The right side panel of a robot's weatherproof body comes off for service. This part holds the panel's bottom edge and seals it to the deck. Heights are above the deck, y is along the robot from its middle, with the front negative.

- The panel's inner face is 294 mm from the centre line. The panel weighs about 1 kg.
- M4 screws come through it at height 12, at y -213, -127, 160 and 266. One more comes through the nose's rim at y -235, in the same plane.
- The deck has M4 threads 280 from the centre line, at y -185, -40, 110 and 195.
- Foam 1.5 mm thick, squeezed to 1, lies on the deck and behind the panel.
- Beyond y ±258 the 2 mm feet of nose and tail lie on the deck foam. Their upright walls have inner faces at y ±278.
- IP54; 20 a year.

An angle does both jobs: a foot on the deck and a wall behind the panel. It is bent from 2 mm 5052, 22 mm on each leg, which leaves room for the screws and a continuous band of foam on both faces. It is hidden inside the body and stays bare.

The wall's outer face is 293 from the centre line, 1 mm behind the panel, so the foam is squeezed by a third.

The foot stops just short of y ±258, where the nose's and tail's feet begin. The wall runs on to ±275 to reach the end screws, and its lower edge there stands 2 mm clear above those feet.

Five Ø5.4 holes in the wall take M4 clinch nuts, because nobody can hold a loose nut behind a closed panel. The foot has four Ø5 holes for its M4 screws.

The model, in OpenSCAD:

```openscad
// Right sill. The origin is on the ground under the robot's middle, so the deck's top is at z = 320; the robot's right is -x.

$fn = 96;

CLINCH_HOLE = 5.4;
// body sheet, inner radius, half the gap between panels
SHEET = 2;
BEND = 2;
SEAM = 0.3;
DECK = 320;
GASKET = 1;
SHELL_LOW = DECK + GASKET;
FLANK_X = 296;
SHELL_Y = 280;
SEAM_Y = 224;
SILL_Z = 332;
SILL_LEG = 22;
SILL_Y = 275;
SEAM_SCREW = 11;
TAIL_SCREW_Y = 266;
SILL_SCREW_Y = [-127, 160];

FLANK_TO_SILL = [SEAM_SCREW - SEAM_Y, SILL_SCREW_Y[0], SILL_SCREW_Y[1], TAIL_SCREW_Y];
NOSE_TO_SILL = [-SEAM_SCREW - SEAM_Y];
SILL_TO_DECK = [-185, -40, 110, 195];

LAP = SHEET + GASKET; // from the side panel's outer face in to the sill's
TAIL_X = FLANK_X - LAP;
FOOT_Y = SHELL_Y - SILL_LEG;
eps = 0.01;

// Plain hole from its place inward, along -z.
module bore(d, depth = 12) {
    translate([0, 0, -depth])
        cylinder(d = d, h = depth + 1);
}

// Section of the folded sheet, with the bend's outer corner at the origin.
module angle_section() {
    back = BEND + SHEET;
    intersection() {
        square(SILL_LEG);
        translate([back, back])
            difference() {
                offset(r = BEND + SHEET) square(SILL_LEG);
                offset(r = BEND) square(SILL_LEG);
            }
    }
}

module folded() {
    relief = SILL_Y - FOOT_Y + SEAM;
    difference() {
        translate([-TAIL_X, 0, SHELL_LOW])
            rotate([90, 0, 0])
                linear_extrude(height = 2 * SILL_Y, center = true)
                    angle_section();

        // bend relief: the foot stops short of the wall's ends
        for (side = [0, 1])
            mirror([0, side, 0])
                translate([-TAIL_X - 1, FOOT_Y - SEAM, SHELL_LOW - 1])
                    cube([SILL_LEG + 2, relief + 1, BEND + SHEET + 1]);
    }
}

module sill() {
    difference() {
        folded();

        for (y = concat(FLANK_TO_SILL, NOSE_TO_SILL))
            translate([-FLANK_X, y, SILL_Z])
                rotate([0, -90, 0])
                    bore(CLINCH_HOLE);

        for (y = SILL_TO_DECK)
            translate([-(FLANK_X - 16), y, SHELL_LOW + SHEET])
                bore(5);
    }
}

sill();
```
